Players carry a marching drum for hours with a metal plate against the waist, and need a cushion on it.

- The plate is 150 mm high. It has a flat middle 44 mm wide, then wings that curve toward the player through 27 degrees at 237 mm radius. Its top corners are cut off by 42 x 42 mm.
- Six bolt heads, 9.5 mm across and 2.75 mm high, stand on this face. Measured from mid-height, two are on the centreline, at -57 and +52 mm. The others are at -10 mm, at 12 and 23 degrees round each wing.
- The player must feel neither heads nor plate edges.
- The push is about 90 N at worst.
- It must not soak up sweat or rain.
- 3,000 a year.

Spread over roughly 38,700 mm² of plate, 90 N is a mean pressure of 2.3 kPa, so a soft foam will do. Closed cells keep the sweat out. I take 8 mm sheet, die-cut flat and glued over the curve of the plate.

A 12 mm hole round each bolt head lets the foam lie flat on the metal. The heads are 2.75 mm high and end 5.25 mm below the pad's surface, which leaves that much to squeeze before the player feels them.

The outline follows the plate, cut corners included, but stands 1.5 mm past it, so foam and not metal meets the player at the edge.

The part in CadQuery (millimetres):

```python
"""Belly pad. y runs up from the plate's mid-height. z runs away from the player, from the plate's far face, 3 mm beyond the one that the pad is glued to."""

from math import cos, degrees, radians, sin
import cadquery as cq

SOCKET_SCREW = 23
CLAMP_Z = 329
BELLY_LOW, BELLY_HIGH, BELLY_T, BELLY_R, BELLY_FLAT, BELLY_WING, CLAMP_WING = 264, 150, 3, 240, 22, 27, 17.5
BELLY_CORNER, BELLY_ROUND, BELLY_BOLTS, BELLY_PAD, PAD_OVER = (42, 42), 4, (282, 391), 8, 1.5
PAD_HOLE = 12  # round each bolt's head
SIDES = (-1, 1)


def on_wing(side, angle, y=0):
    turn = cq.Location((0, 0, 0), (0, 1, 0), side * angle)
    return cq.Location((side * BELLY_FLAT, 0, -BELLY_R)) * turn * cq.Location((0, y, BELLY_R))


CLAMP_UP = CLAMP_Z - BELLY_LOW - BELLY_HIGH / 2
BELLY_HOLES = [cq.Location((0, z - BELLY_LOW - BELLY_HIGH / 2, 0)) for z in BELLY_BOLTS]
BELLY_HOLES += [on_wing(side, CLAMP_WING + k * degrees(SOCKET_SCREW / BELLY_R), CLAMP_UP) for side in SIDES for k in SIDES]


def wing_point(side, radius, angle):
    """A point of the section, on a wing's arc."""
    return side * (BELLY_FLAT + radius * sin(radians(angle))), radius * cos(radians(angle)) - BELLY_R


def belly_layer(behind, thick, over=0):
    """A layer whose back, toward the player, is so far behind the plate's far face."""
    wide, high = BELLY_CORNER
    length = BELLY_HIGH + 2 * over
    back = BELLY_R - behind
    front = back + thick
    wing = BELLY_WING + degrees(over / back)
    layer = (
        cq.Workplane("XZ", origin=(0, length / 2, 0))
        .moveTo(*wing_point(-1, back, wing))
        .threePointArc(wing_point(-1, back, wing / 2), wing_point(-1, back, 0))
        .lineTo(*wing_point(1, back, 0))
        .threePointArc(wing_point(1, back, wing / 2), wing_point(1, back, wing))
        .lineTo(*wing_point(1, front, wing))
        .threePointArc(wing_point(1, front, wing / 2), wing_point(1, front, 0))
        .lineTo(*wing_point(-1, front, 0))
        .threePointArc(wing_point(-1, front, wing / 2), wing_point(-1, front, wing))
        .close()
        .extrude(length)
    )
    for side in SIDES:
        sections = []
        for share in (-0.2, 0.3, 0.7, 1.2):  # the cut corner stands square to the curved sheet
            place = on_wing(side, BELLY_WING - degrees(share * wide / BELLY_R), BELLY_HIGH / 2 + 1.4 * over - (1 - share) * high)
            sections.append(cq.Workplane("YZ").center(high, 0).rect(2 * high, high).val().moved(place))
        layer = layer.cut(cq.Workplane(obj=cq.Solid.makeLoft(sections)))
    return (
        layer.edges()
        .filter(lambda e: abs(e.Length() - thick) < 0.01 and abs(e.Center().x) > 2 * BELLY_FLAT)
        .fillet(BELLY_ROUND + over)
    )


pad = belly_layer(BELLY_T + BELLY_PAD, BELLY_PAD, PAD_OVER)
hole = cq.Workplane("XY").cylinder(6 * BELLY_PAD, PAD_HOLE / 2).val()
for place in BELLY_HOLES:
    pad = pad.cut(cq.Workplane(obj=hole.moved(place)))

result = pad
```
